- Joins a lifting actuator's bracket to the underside of a hoist's boom.
- Datum: the actuator's pin, 44 mm below that underside; x runs along the boom, away from its pivot.
- The boom is an aluminium extrusion, 48.8 mm wide. Its thick corners, centred 14.5 mm each side of the middle, can take M6 threads. It bends under load.
- The bracket's upright web is 6.35 mm thick. It is welded on along the middle from x = -112 to +88.
- Load with the boom lowest: 7.1 kN into the boom and 4.8 kN toward the pivot.
- Load with the boom highest: 3.9 kN into the boom and 4.8 kN away from the pivot.
- Proof load: 1.5 times these.
- Yearly need: 1,200.

The web needs a long foot, but a long foot screwed to a bending boom would be bent with it. So the strip is 204 mm long and bears on only 98 mm, from x = -53 to +45. Beyond that, both ends are milled 0.8 mm lower and stay clear of the boom.

With the boom lowest, the thrust meets the boom 44 x 4.8 / 7.1 = 30 mm behind the pin, inside the seat. With the boom highest it meets it about 54 mm ahead, just past the seat, so the rear screws take some tension.

Four countersunk M6 screws at x = -43 and +35 hold the strip and carry the push along the boom. They sit 14.5 mm off the middle, in the thick corners, and their heads leave 4.6 mm beside the web for the weld.

The strip is 6.35 mm S355: laser-cut, milled, drilled, welded to the web and powder coated.

The model, in CadQuery:

```python
"""Saddle strip; x = 0 is the boom's pivot, z = 0 the boom's underside, and z points down, away from the boom. The actuator's pin is at x = 183, z = 44."""

import cadquery as cq

PLATE = 6.35
CLEAR = {4: 4.5, 5: 5.5, 6: 6.6, 8: 9, 10: 11}
SUNK = {4: 8.96, 5: 11.2, 6: 13.44}  # heads of ISO 10642
SADDLE_ENDS, SADDLE_W = (67, 271), 47.6
SADDLE_SEAT, SADDLE_RELIEF = (130, 228), 0.8  # the strip bears on the boom only here, so that its slim ends don't bend with it
SADDLE_SCREWS = [(x, y) for x in (SADDLE_SEAT[0] + 10, SADDLE_SEAT[1] - 10) for y in (-14.5, 14.5)]
BASE = (True, True, False)


def saddle_blank():
    return (
        cq.Workplane("XY", origin=(sum(SADDLE_ENDS) / 2, 0, 0))
        .box(SADDLE_ENDS[1] - SADDLE_ENDS[0], SADDLE_W, PLATE, centered=BASE)
        .edges("|Z")
        .fillet(4)
    )


strip = saddle_blank()
for end, seat in zip(SADDLE_ENDS, SADDLE_SEAT):
    strip = strip.cut(
        cq.Workplane("XY", origin=((end + seat) / 2, 0, 0))
        .box(abs(end - seat), SADDLE_W, SADDLE_RELIEF, centered=BASE)
    )
strip = (
    strip.faces(">Z")
    .workplane(origin=(0, 0, PLATE))
    .pushPoints(SADDLE_SCREWS)
    .cskHole(CLEAR[6], SUNK[6], 90)
)

result = strip
```
